Behind each load terminal of our contactor two M6 bolts need threads, in a place that is awkward to reach once the unit is on its panel. Design the part that provides them.

The terminal is a copper bar, 20 mm wide and 5 mm thick; this part lies against its back. Take the upper bolt as datum. It clamps the terminal to the base and stays tight. The lower bolt, 29 mm below, clamps the braid. Fitters undo it from the front whenever they change a moving contact, and the thread must still be in place when they put it back.

The bolts reach 6.3 mm (upper) and 6.5 mm (lower) beyond the terminal's back. The bar's flat runs from 12 mm above the datum to 38 mm below it, where its bend begins.

The joint carries 250 A, warms up daily and is shaken by a million closings. Two per contactor, 2,000 a year.

Two loose nuts would turn, and the lower one would drop off at the first contact change. One plate with both threads avoids that: the upper bolt stays tight and holds it while the lower one is out.

It is mild steel, laser-cut, then drilled, tapped and zinc-coated. Threads in the 5 mm copper bar itself would be softer and would wear with each change.

The plate is 6 mm thick. That gives an M6 thread one diameter of length, six turns, and both bolts reach right through it.

It is 20 mm wide, like the bar, so it backs the copper over its full width and doesn't stick out at the sides. Its length is 47 mm: the 29 mm between the bolts and 9 mm beyond each. At the lower end that is as far as the flat goes; a longer plate would ride up on the bend and tilt. The corners have a 1 mm radius.

The part in CadQuery (millimetres):

```python
"""Nut plate.

x points up along the terminal, with the upper bolt (the datum) at x = 283 and the lower one at x = 254.
The face at z = 0 lies against the terminal's back; the plate extends from it toward -z.
"""

import cadquery as cq

TERMINAL_W = 20
SHUNT_BOLT = 254
LOAD_BOLT = 283
NUT_PLATE_X = (245, 292)
NUT_PLATE_T = 6


result = (
    cq.Workplane("XY")
    .center(sum(NUT_PLATE_X) / 2, 0)
    .rect(NUT_PLATE_X[1] - NUT_PLATE_X[0], TERMINAL_W)
    .extrude(-NUT_PLATE_T)
    .edges("|Z")
    .fillet(1)
    .cut(
        cq.Workplane("XY")
        .pushPoints([(SHUNT_BOLT, 0), (LOAD_BOLT, 0)])
        .circle(6 / 2)
        .extrude(-NUT_PLATE_T)
    )
)
```
